Between a small servo motor and its gear unit we want a floating middle piece that passes torque while the two shafts are slightly out of line. Both hubs are steel, 39 mm across, and their faces stand 10.4 mm apart. Each has a tenon across its full width, 5.97 mm wide and 4 mm high, and the two tenons are at right angles. Both hubs are bored through, tenon and all: 14 mm on the motor's side and 17 mm on the gear unit's. The motor's 14 mm shaft reaches through nearly the whole gap.

Torque is up to 1.4 N m, reversing, at 3,000 rpm. The space is closed and gets no oil, and nobody should have to open it for lubrication. Backlash shows up at the tool, so keep it small. One per robot, 300 a year.

Running dry against steel points to acetal, which slides without oil. At 300 a year a mould wouldn't pay, so the disc is turned from rod and a slot is milled across each face.

The slots are 6 mm wide, only 0.03 mm more than the tenons, to keep backlash low. They are 4 mm deep and lie at right angles, so the disc can slide one way on each hub and take up the offset. At 10 mm thick it has 0.2 mm of play at either face.

A 21 mm bore leaves 3.5 mm round the motor's shaft. It also removes the middle, where the two slots would have crossed with only 2 mm between them.

Each tenon still bears on 9 mm of slot at either side. With 0.2 mm of play at the face, it stands 3.8 mm deep in the slot. The torque gives about 47 N there, or 47 / (9 x 3.8) = 1.4 MPa, which is light for acetal.

The model, in CadQuery:

```python
"""Cross disc."""

import cadquery as cq

COUPLING_D = 39
TENON_W = 6
TENON_H = 4
CROSS_BORE = 21
CROSS_T = 10
EDGE = 0.5
SLOT_L = COUPLING_D + 2 * TENON_W  # straight, with round ends beyond the rim

disc = (
    cq.Workplane("XY")
    .circle(COUPLING_D / 2)
    .circle(CROSS_BORE / 2)
    .extrude(CROSS_T)
    .edges("%CIRCLE")
    .chamfer(EDGE)
)

bottom_slot = cq.Workplane("XY").slot2D(SLOT_L, TENON_W).extrude(TENON_H)
top_slot = (
    cq.Workplane("XY")
    .workplane(offset=CROSS_T)
    .slot2D(SLOT_L, TENON_W, 90)
    .extrude(-TENON_H)
)

result = disc.cut(bottom_slot).cut(top_slot)
```
